All leads of a robot arm enter through one panel at the rear of its cast base. Datum: the panel's centre, seen from inside, y down.

The base's opening is 216 × 202 mm with 14 mm corners. Six M6 threads lie round it at x = ±121, y = 0 and ±114. A foam gasket, held at 2 mm by spacer rings, seals the joint to IP65.

The panel carries:

- a motor connector at (72, −26), needing a 35 × 112 mm opening and M4 screws at ±16, ±65 from its centre
- round sockets M20 at (72, 68), M16 at (14, 68) and M14 at (−38, 68)
- an M6 earth stud at (43, 88)
- inside, six M4 spacers for a circuit board, at x = −93, −34 and 25, y = −85 and 13

Crews plug and unplug here at every move. 400 a year.

It is a flat plate full of openings, so laser cutting makes outline, connector opening and socket holes together. Steel S235 gives the earth stud and the connectors' screens a conducting wall.

The size is 264 × 250 mm. That covers the opening by 24 mm on every side and leaves 11 mm of plate outside the screws' centres. Corners have a 10 mm radius.

Thickness comes from the spacers. Their M4 studs are screwed straight into the plate, and 4 mm is one diameter of thread. The same plate is tapped M6 for the earth screw, which also gets a nut. The threads are cut in a jig after the laser.

The six fixing holes are 7 mm for M6, and the round socket holes are 0.4 mm over the thread. Tumbling takes the burrs off edges that hands meet. Powder coat protects the plate, with the contact places masked.

CAD program (CadQuery, mm):

```python
"""Connector panel."""

import cadquery as cq

CLEARANCE = {3: 3.4, 4: 4.5, 5: 5.5, 6: 6.6, 8: 9, 10: 11, 12: 13.5, 16: 17.5, 20: 22, 24: 26}
PANEL_W = 264
PANEL_H = 250
PANEL_T = 4
PANEL_CORNER = 10
SOCKETS = {"power": (72, -26), "data": (72, 68), "tool": (14, 68), "air": (-38, 68), "earth": (43, 88)}
BULKHEADS = {"data": 20, "tool": 16, "air": 14}
POWER_INSERT = (35, 112)
BOARD = (130, 110, 1.6)
BOARD_AT = (-34, -36)


def grid(xs, ys):
    return [(x, y) for x in xs for y in ys]


def both(v):
    return -v, v


PANEL_SCREWS = grid(both(PANEL_W / 2 - 11), (*both(PANEL_H / 2 - 11), 0))
HOUSING_SCREWS = grid(both(16), both(65))  # size 24 B bulkhead housing
POWER_SCREWS = [(SOCKETS["power"][0] + x, SOCKETS["power"][1] + y) for x, y in HOUSING_SCREWS]
BOX_POSTS, BOARD_SCREWS = (grid(xs, both(BOARD[1] / 2 - 6)) for xs in (both(BOARD[0] / 2 - 6), [0]))
BOARD_HOLES = BOX_POSTS + BOARD_SCREWS
STANDOFFS = [(BOARD_AT[0] + x, BOARD_AT[1] + y) for x, y in BOARD_HOLES]

power_window = (
    cq.Workplane("XY")
    .box(*POWER_INSERT, PANEL_T, centered=(True, True, False))
    .edges("|Z").fillet(2)
    .translate((*SOCKETS["power"], 0))
)

panel = (
    cq.Workplane("XY")
    .box(PANEL_W, PANEL_H, PANEL_T, centered=(True, True, False))
    .edges("|Z").fillet(PANEL_CORNER)
    .cut(power_window)
    .faces(">Z").workplane(origin=(0, 0, PANEL_T))
    .pushPoints(PANEL_SCREWS).hole(7)
    .pushPoints(POWER_SCREWS).hole(CLEARANCE[4])
    .pushPoints(STANDOFFS).hole(4)
    .pushPoints([SOCKETS["earth"]]).hole(6)
)
for name, d in BULKHEADS.items():
    panel = panel.pushPoints([SOCKETS[name]]).hole(d + 0.4)

result = panel
```
